An electric motor drives the oil pump of an underwater glider through a coupling. The pump sits behind a deck plate, the motor in front of it, and this part carries the motor. Origin: the pump's axis on the deck's front face.

- Deck: four M3 screws come through it at 21 to each side, 10 above and below the axis.
- Motor: 35 mm in diameter, 68 long, 335 g. Pilot 14 × 2; four M3 threads on a 13 mm radius, at 45°; the shaft reaches 14 beyond the pilot.
- The pump's shaft ends 12 in front of the deck, and the two shafts must end 6 apart.
- Coupling: 16 in diameter, 22 long. It forgives 1 mm of offset, and its set screws are reached from below.
- Torque: 0.11 N m at most; knocks of 2 g.
- A reservoir flange passes 24 above the axis. Hull ribs of radius 114.5 are centred 86 above it.
- Dry air, 30 a year.

The shaft lengths fix the distance: 12 for the pump's shaft, 6 between the shafts, 14 for the motor's and 2 for its pilot put the motor's face 34 mm from the deck.

A U of 6061-T6, milled from one block, spans that. Its 4 mm web carries the motor, with a reamed 14 mm pilot hole and four M3 clearance holes. Two arms, 10 mm thick, run back to the deck, and each has two M3 threads in its end, 8 deep.

The 32 mm gap between the arms is open above and below, so a key reaches the coupling's screws. The coupling has 4 mm free at each end.

The block is 52 wide and 32 high. That keeps 8 mm under the reservoir's flange and 9 mm from the ribs at the lower corners. The torque is tiny, so alignment and screw room set the sizes, not strength.

CAD program (CadQuery, mm):

```python
"""Pump bridge, drawn where it stands in the glider: x runs aft from the nose tip along the centre line, y to starboard, z up.
The brief's origin, the pump's axis on the deck's front face, is at (1229, 0, -86)."""

import cadquery as cq

PITCHES = {2: 0.4, 2.5: 0.45, 3: 0.5, 4: 0.7, 5: 0.8, 6: 1, 8: 1.25}  # ISO coarse threads
CLEARANCE = {2: 2.4, 2.5: 2.9, 3: 3.4, 4: 4.5, 5: 5.5, 6: 6.6}  # ISO 273, medium

AFT_JOINT = 1259
SPIGOT = 25
DECK_FRONT = AFT_JOINT - SPIGOT - 5

PUMP = (0, -86)
PUMP_PILOT = 14
BRIDGE_LENGTH, BRIDGE_HALF, BRIDGE_HEIGHT, BRIDGE_WEB, BRIDGE_GAP = 34, 26, 32, 4, 32
BRIDGE_FRONT = DECK_FRONT - BRIDGE_LENGTH

bridge_gap = (
    cq.Workplane("XY", origin=(BRIDGE_FRONT + BRIDGE_WEB, *PUMP))
    .box(BRIDGE_LENGTH - BRIDGE_WEB + 10, BRIDGE_GAP, BRIDGE_HEIGHT, centered=(False, True, True))
    .edges("|Z and <X")
    .fillet(3.5)
)

bridge = (
    cq.Workplane("XY", origin=(BRIDGE_FRONT, *PUMP))
    .box(BRIDGE_LENGTH, 2 * BRIDGE_HALF, BRIDGE_HEIGHT, centered=(False, True, True))
    .cut(bridge_gap)
)

# pump pilot and motor screws, through the web
bridge = bridge.faces("<X").workplane(origin=(BRIDGE_FRONT, *PUMP)).hole(PUMP_PILOT, BRIDGE_WEB)
bridge = (
    bridge.faces("<X")
    .workplane(origin=(BRIDGE_FRONT, *PUMP))
    .polarArray(13, 45, 360, 4)
    .hole(CLEARANCE[3], BRIDGE_WEB)
)

# blind M3 threads in the feet, each with a plain core hole under it
for diameter, depth in [(3, 8), (3 - PITCHES[3], 8 + 2 * PITCHES[3])]:
    bridge = (
        bridge.faces(">X")
        .workplane(origin=(DECK_FRONT, *PUMP))
        .rarray(2 * 21, 2 * 10, 2, 2)
        .hole(diameter, depth)
    )

result = bridge
```
